Hydrazine has to get from a titanium weld fitting on a spacecraft's centre line to a thruster that stands off to one side.

- Datum: the craft's axis, at the height of the fitting's arms.
- Start: the end of the fitting's arm, 15 mm from the axis, pointing straight outward; bore 4.5 mm.
- End: the thruster's inlet, 6.35 mm outside and 4.5 mm bore, 300 mm from the axis and 120 mm below the datum, pointing up.
- Both ends are welded; no threaded or sealed joints are allowed.
- Pressure 30 bar, flow about 10 g/s.
- Heater tape is wound on afterwards, to 9.5 mm outside diameter, and must leave 30 mm free at each weld.
- Two a year.

Both joints are welds to titanium and the fluid is hydrazine, so the line is titanium grade 2 as well. Quarter-inch tube, 6.35 x 0.9 mm, matches the thruster's stub and leaves a 4.55 mm bore. At 10 g/s the fuel moves at 10 / 16.3 = 0.6 m/s. At 30 bar the hoop stress is about 3 x 2.3 / 0.9 = 8 MPa, so pressure does not set the wall.

One bend joins two straight legs, both in one plane, so the tube bender makes it in a single stroke. The bend's radius is 19 mm on the centre line, three tube diameters.

The straights are 266 and 101 mm long. Each leaves its 30 mm free at the weld and still has room for tape. The corner also lets the line give a little if the thruster sits slightly off its place. The developed length is 397 mm.

CAD program (FreeCAD, mm):

```python
"""Axial line. Origin on the craft's axis, at the height of the fitting's arms; drawn upside down, so that +Z points down in the craft."""

import FreeCAD as App
import Part
from FreeCAD import Vector

TUBE_D, TUBE_T, TUBE_BEND = 6.35, 0.9, 19
TEE_ARM = 15
AXIAL_R = 300
AXIAL_RISE = 120


def rod(radius):
    bend_x = AXIAL_R - TUBE_BEND
    arm = Part.makeCylinder(radius, bend_x - TEE_ARM, Vector(TEE_ARM, 0, 0), Vector(1, 0, 0))
    section = Part.Face(Part.Wire(Part.makeCircle(radius, Vector(bend_x, 0, 0), Vector(1, 0, 0))))
    bend = section.revolve(Vector(bend_x, 0, TUBE_BEND), Vector(0, -1, 0), 90)
    rise = Part.makeCylinder(radius, AXIAL_RISE - TUBE_BEND, Vector(AXIAL_R, 0, TUBE_BEND))
    return arm.multiFuse([bend, rise]).removeSplitter()


result = rod(TUBE_D / 2).cut(rod(TUBE_D / 2 - TUBE_T))
Part.show(result)
```
